A pair of these arms carries the toggle of a hand press and rocks to set its pressure. Datum: the outer pin's axis, x forward, y up, in mm.

- Outer pin, 10 mm, at (0, 0): 2.0 kN up per arm. Inner pin, 10 mm, at (-59, 0): the arm rocks on it. Trunnion, 14 mm, at (-150, -9): 1.3 kN up.
- The left arm guides an 8 mm stop bar at (30, -17), whose block has an M6 screw at (30, 2).
- The right arm carries a microswitch on M2 screws at (-33.1, -7.0) and (-33.9, 2.4).
- The arm itself must end the adjustment. Rocked 7.6° forward, its rear meets a flat face at y = 35. Rocked 8.4° back, its lower edge meets a 42 mm boss at x = -92, whose top is at y = -33.5.
- Sideways there is a 7 mm slot.
- One part should serve both sides: 800 a year.

All the forces lie in one plane and the slot is 7 mm wide, so the arm is a flat 6 mm plate. It is S355, laser-cut, with the bores finished afterwards, then zinc-plated.

Bending peaks at the inner pin: 2.0 kN x 59 mm = 118 Nm. The arm is 40 mm deep there, and with the 10 mm bore taken out the stress is about 90 MPa. The pin's 3.3 kN bears on 6 x 10 mm with 55 MPa.

The outline does the stopping. The lower edge lies at y = -26 and meets the boss at 8.4° back. At the rear, a heel rises to y = 21.5, above the arm's general top edge at 14. With its 2 mm corner it touches the flat face at 7.6° forward.

Both the stop bar's holes and the microswitch's are cut in every arm. Two unused holes on each side cost no strength where it counts, and the shop handles a single part.

The model, in FreeCAD:

```python
"""Pivot arm."""

from math import cos, radians, sin
import FreeCAD as App
import Part
from FreeCAD import Vector

SIDES = (-1, 1)


def polar(length, angle, start=(0, 0)):
    """A point (forward, up) at an angle that leans forward from upright."""
    return (start[0] + length * sin(radians(angle)), start[1] + length * cos(radians(angle)))


REACH = 350  # the outer pin's U; its Z is PIN_Z
STUD_U = 200
PIN_D = 10
PIN_Z = 262
INNER_U = 291
LINK_T = 6
ROCKER_U, ROCKER_Z = (186, 391), (236, 276)
HEEL_U, HEEL_Z, HEEL_R = 196, 283.5, 2  # the heel meets the flat face when the arm is rocked fully forward
LOCK_AT = (30, -17)
LOCK_D = 8
STOP_SCREW_Z = 2
TRUNNION_D = 14
BAR_DROP = 9
MICRO_PITCH = 9.5
MICRO_AT, MICRO_ANGLE = (-33.5, -2.3), -85  # inside the right pivot arm, from the outer pin


def plate(points, thickness, holes=()):
    """A flat piece on z = 0 through corners (x, y, radius), with through holes given as (diameter, places)."""
    outline = [Vector(x, y, 0) for x, y, _ in points]
    flat = Part.Face(Part.makePolygon(outline + outline[:1])).extrude(Vector(0, 0, thickness))
    for x, y, radius in points:
        middle = Vector(x, y, thickness / 2)
        edge = min(flat.Edges, key=lambda e: e.CenterOfMass.distanceToPoint(middle))
        flat = flat.makeFillet(radius, [edge])
    for diameter, places in holes:
        for x, y in places:
            flat = flat.cut(Part.makeCylinder(diameter / 2, thickness + 2, Vector(x, y, -1)))
    return flat


STOP_SCREW = (LOCK_AT[0], STOP_SCREW_Z)
BAR_AT, INNER_AT = (STUD_U - REACH, -BAR_DROP), (INNER_U - REACH, 0)
MICRO_SCREWS = [polar(s * MICRO_PITCH / 2, 90 - MICRO_ANGLE, MICRO_AT) for s in SIDES]

(rear, front), (low, high) = ROCKER_U, ROCKER_Z
corners = [(rear, low, 12), (front, low, 2), (front, high, 2), (HEEL_U + 10, high, 5), (HEEL_U, HEEL_Z, 5), (rear, HEEL_Z, HEEL_R)]
holes = [(TRUNNION_D, [BAR_AT]), (PIN_D, [INNER_AT, (0, 0)]), (LOCK_D, [LOCK_AT]), (6, [STOP_SCREW]), (2, MICRO_SCREWS)]

result = plate([(u - REACH, z - PIN_Z, r) for u, z, r in corners], LINK_T, holes)
Part.show(result)
```
